Three fingers of a prosthetic hand bend together from one drive. This part joins them. Datum: the ring finger's lever pin; x out of the palm, y toward the fingertips, z toward the index.

- Lever pins, 3 mm, parallel to z: ring 0, 0, 0; middle −2, 15, 23; little 0, −11.5, −23. Each sits in a finger slot 3.4 mm wide.
- Drive pin, 3 mm, at 1.5, −34.3, −9.2. A drive rod and a guide lever, each 1.5 mm thick with 5.6 mm eyes, share it side by side.
- The part swings level through 88° on a 9 mm radius.
- Two frame cheeks at z −24.6 and −19.2, from y −46 to −39, can steady it.
- The frame's floor is at x −4.7, with deeper channels in line with the finger slots. The part comes up to 2.7 mm nearer to it in a fist.
- The part swings between the finger roots and the drive's servo. Each root is a fork 18 mm wide: two cheeks, 2.5 mm thick and 13 mm apart, reach 9 mm round its knuckle, which lies 9 mm behind the lever pin. Bosses round that pin, 5.4 mm across, narrow the fork to the slot. The servo's ear and its post end at y −27.4, from z 6.5 to 25.

A snag puts 220 N along y on the middle pin. We build 20 a year.

The middle pin is far to one side of the drive pin, so the snag bends the part in its own plane. Where it bends most, 19 mm to the side of the middle pin, the section is 6 mm wide and 4.1 mm thick: 220 × 19 / (4.1 × 6² / 6) = 170 MPa. Printed nylon would break. 7075-T6 yields at about 480 MPa, which leaves room for the rise at the corners, and it weighs a third of steel.

The bar's back face is at x −1.5, so 0.5 mm stays free above the floor in a fist. Arms 2.8 mm wide at the eyes enter the finger slots. The middle arm ramps back to its lower pin.

The drive end is a fork with a 3.6 mm slot for both plates. A 5 mm tail runs between the cheeks with 0.2 mm a side and stops the part from skewing.

It is milled from a laser-cut blank. Inside corners have a 2.3 mm radius, for the cutter and for strength. Finger eyes are reamed to run; black anodising protects them.

CAD program (build123d, mm):

```python
"""Coupler. Pinned to equal levers of the three fingers, so that they bend together.

Drawn in the whole arm's frame, with the brief's axes: the brief's datum, the ring finger's lever pin, is at (11.98, 102.27, -11).
"""

import math
from build123d import *

X = Vector(1, 0, 0)
Z = Vector(0, 0, 1)
CUT, KEEP = Mode.SUBTRACT, Mode.INTERSECT
STAND = (Align.CENTER, Align.CENTER, Align.MIN)
GAP = 0.3  # a side, beside the two plates in the fork
LEAD_IN = 0.3
PIN = 3
SEAT = -0.01
RUNNING = 0.05
CLEVIS_HALF = 4
PLATE_T = 1.5
COUPLER_PIN, COUPLER_BAR, COUPLER_BOSS, COUPLER_ROUND, FORK_DEPTH = (13.5, 68, -20.2), (10.5, 14.6), 2.8, 2.3, 5.2
COUPLER_RAMPS = (30, 15)
COUPLER_HEEL = 72
TAIL_END = 55
TAIL = (-35.4, -30.4)
COUPLER_EDGES = {"Little": ((76.8, -32.6), (76.8, -24.7), (88, -17), (88, -12.4)), "Ring": ((88, -9.6), (88, -1.2), (113, 10.6)),
                 "Middle": ((101.2, 13.4), (92.6, 7.4), (82, 3), (82, -7))}  # (y, z) of its outline, onward from each arm
FINGERS = {"Index": ((1, 116, 35), 42, 43, 34),
           "Middle": ((1, 117, 12), 44, 45.5, 41),
           "Ring": ((3, 102, -11), 40, 41, 41),
           "Little": ((3, 90.5, -34), 35, 36.5, 41)}
LINK_T = 2.8
LEVER = Vector(6.6, 6.1)


def polar(r, angle):
    return Vector(r * math.cos(math.radians(angle)), r * math.sin(math.radians(angle)))


def block(x, y, z, mode=Mode.ADD):
    """A box between limits; a single number stands for that much to each side."""
    limits = [v if isinstance(v, tuple) else (-v, v) for v in (x, y, z)]
    with Locations(tuple((a + b) / 2 for a, b in limits)):
        Box(*(abs(b - a) for a, b in limits), mode=mode)


def rod(d, span, at=(0, 0, 0), way=Z, mode=Mode.ADD):
    """A cylinder along way, between two distances from at."""
    with Locations(Plane(Vector(at) + way * min(span), z_dir=way)):
        Cylinder(d / 2, max(span) - min(span), align=STAND, mode=mode)


def bore(d, span, at=(0, 0, 0), way=Z):
    """A pin's hole, with a lead-in at the first end of its span."""
    rod(d, span, at, way, CUT)
    with Locations(Plane(Vector(at) + way * span[0], z_dir=way * (span[1] - span[0]))):
        Cone(d / 2 + LEAD_IN, d / 2 - 0.1, LEAD_IN + 0.1, align=STAND, mode=CUT)


def outline(*points, mode=Mode.ADD):
    Polygon(*points, align=None, mode=mode)


def spot(place, *point):
    return (place * Pos(*point)).position


def flat(point):
    return Vector(point.X, point.Y)


KNUCKLE = {name: Pos(f[0]) for name, f in FINGERS.items()}
BASE = {name: KNUCKLE[name] * Rot(0, 0, -f[3]) for name, f in FINGERS.items()}
LEVERS = {name: spot(BASE[name], LEVER) for name in FINGERS}
GROUPED = list(FINGERS)[1:]
COUPLER_EYE = COUPLER_BAR[1] - LEVERS["Ring"].X  # flush with the bar


def coupler_ramps(eye):
    """The ramps under and over an eye of the coupler: where each leaves the bar, and where it touches the eye."""
    ramps = []
    for face, angle in zip(COUPLER_BAR, (180 + COUPLER_RAMPS[0], COUPLER_RAMPS[1] if eye.X < LEVERS["Ring"].X else 0)):
        touch = flat(eye) + polar(COUPLER_EYE, angle)
        ramps.append((Vector(face, touch.Y - (face - touch.X) / math.tan(math.radians(angle)) if angle else eye.Y - COUPLER_EYE), touch))
    return ramps


def coupler_plan():
    """The coupler's outline as (y, z), before its fork is slotted."""
    arms = [p for name, onward in COUPLER_EDGES.items() for p in (*((LEVERS[name].Y + COUPLER_EYE, LEVERS[name].Z + side * LINK_T / 2) for side in (-1, 1)), *onward)]
    _, y, z = COUPLER_PIN
    corners = [Vector(p) for p in ((TAIL_END, TAIL[0]), *arms, (COUPLER_HEEL, z + CLEVIS_HALF), (y - COUPLER_BOSS, z + CLEVIS_HALF), (y - COUPLER_BOSS, z - CLEVIS_HALF),
                                   (COUPLER_HEEL, z - CLEVIS_HALF), (COUPLER_HEEL, TAIL[1]), (TAIL_END, TAIL[1]))]
    inside = [b for a, b, c in zip(corners, corners[1:], corners[2:]) if (b - a).cross(c - b).Z < 0]
    with BuildSketch() as plan:
        outline(*corners)
        fillet([plan.vertices().sort_by_distance(corner)[0] for corner in inside], COUPLER_ROUND)
    return plan.sketch


plan = Plane.YZ * coupler_plan()
with BuildPart() as coupler:
    block(COUPLER_BAR, (TAIL_END, COUPLER_HEEL + 5), 40)
    for name in GROUPED:
        eye = LEVERS[name]
        under, over = coupler_ramps(eye)
        with BuildSketch(Plane.XY.offset(eye.Z)):
            outline((COUPLER_BAR[1], COUPLER_HEEL), *over, *reversed(under), (COUPLER_BAR[0], COUPLER_HEEL))
            with Locations(flat(eye)):
                Circle(COUPLER_EYE)
        extrude(amount=(LEVERS["Middle"].Z - LEVERS["Ring"].Z) / 2, both=True)
    rod(2 * COUPLER_BOSS, (-CLEVIS_HALF - 1, CLEVIS_HALF + 1), COUPLER_PIN)
    extrude(plan, 20, X, mode=KEEP)
    with BuildSketch(Plane.YZ):
        with Locations(COUPLER_PIN[1:]):
            SlotCenterToCenter(2 * FORK_DEPTH, 2 * (PLATE_T + GAP))
    extrude(amount=20, mode=CUT)
    for name in GROUPED:
        rod(PIN + 2 * RUNNING, (-LINK_T / 2, LINK_T / 2), LEVERS[name], mode=CUT)
    bore(PIN + SEAT, (CLEVIS_HALF, -CLEVIS_HALF), COUPLER_PIN)

result = coupler.part
```
